At each end of a pallet cart, this cover hides the left wing of the 10 mm end wall, whose edges people handle. Measured from the cart's centreline and its underside, the wing reaches 407 mm out and from 67 to 168 mm up, the middle panel ends at 254, and the rail's guide wall stands at 418; a lifting deck passes 17 mm behind the wall's front face. An M8 buffer stud at (385, 82) and an M5 bumper stud at (305, 107) go through it into the wall, and 600 are needed a year for dry warehouses. Two M5 studs, welded to its back at (285, 82) and (275, 110), hold it: they go through 7 mm holes in the wall and take nuts behind it.

It only has to cover edges and bear scuffs, since buffer and bumper pass their forces into the wall behind. So 2 mm DC01, laser-cut and bent, is enough.

The face runs from 254.5 to 413 mm out, which leaves 0.5 mm to the middle panel and 5 to the rail's guide wall, and from 67 to 175 mm up. Its outer side and top are bent back, 16 mm deep overall. They reach 14 mm behind the wall's front face: past its 10 mm edge, but 3 mm short of the moving deck. Inside, 4 mm at the side and 5 at the top stay free of the wall.

The two bends stop short of each other at the corner, so the blank folds without a seam to weld. A 9 mm and a 5.5 mm hole pass the studs of buffer and bumper. The two weld studs are bought parts, put on after bending, and aren't drawn.

The part in CadQuery (millimetres):

```python
"""Left corner, as seen by someone facing this end of the cart.

x runs across from the cart's centreline, and is negative here; y is the height above its underside, and z points out of the wall's front face.
"""

import cadquery as cq

CLEAR = {3: 3.4, 4: 4.5, 5: 5.5, 6: 6.6, 8: 9, 10: 11}  # ISO 273 medium
SKIN = 2
DECK_OUT = 413
PANEL_Z = 67
CORNER_X, CORNER_TOP, CORNER_RETURN = 254.5, 175, 16
EDGE_Z = 107
EDGE_STUDS = (-305, -155, 155, 305)
BUFFER_X = 385
BUFFER_Z = 82


def folded(workplane, out, end):
    """The section of a bent sheet: a front from end to out, and a return behind it; the inside radius is SKIN."""
    return (
        workplane.moveTo(end, 0)
        .lineTo(out - 2 * SKIN, 0)
        .tangentArcPoint((out - SKIN, -SKIN), relative=False)
        .lineTo(out - SKIN, SKIN - CORNER_RETURN)
        .lineTo(out, SKIN - CORNER_RETURN)
        .lineTo(out, -SKIN)
        .tangentArcPoint((out - 2 * SKIN, SKIN), relative=False)
        .lineTo(end, SKIN)
        .close()
    )


def make_right_corner():
    side = folded(cq.Workplane("XZ", origin=(0, PANEL_Z, 0)), DECK_OUT, CORNER_X).extrude(
        PANEL_Z + 2 * SKIN - CORNER_TOP
    )
    top = folded(cq.Workplane("YZ", origin=(CORNER_X, 0, 0)), CORNER_TOP, PANEL_Z).extrude(
        DECK_OUT - 2 * SKIN - CORNER_X
    )
    buffer_hole = cq.Workplane("XY").center(BUFFER_X, BUFFER_Z).circle(CLEAR[8] / 2).extrude(SKIN)
    edge_hole = cq.Workplane("XY").center(EDGE_STUDS[3], EDGE_Z).circle(CLEAR[5] / 2).extrude(SKIN)
    return side.union(top).cut(buffer_hole).cut(edge_hole)


result = make_right_corner().mirror("YZ")
```
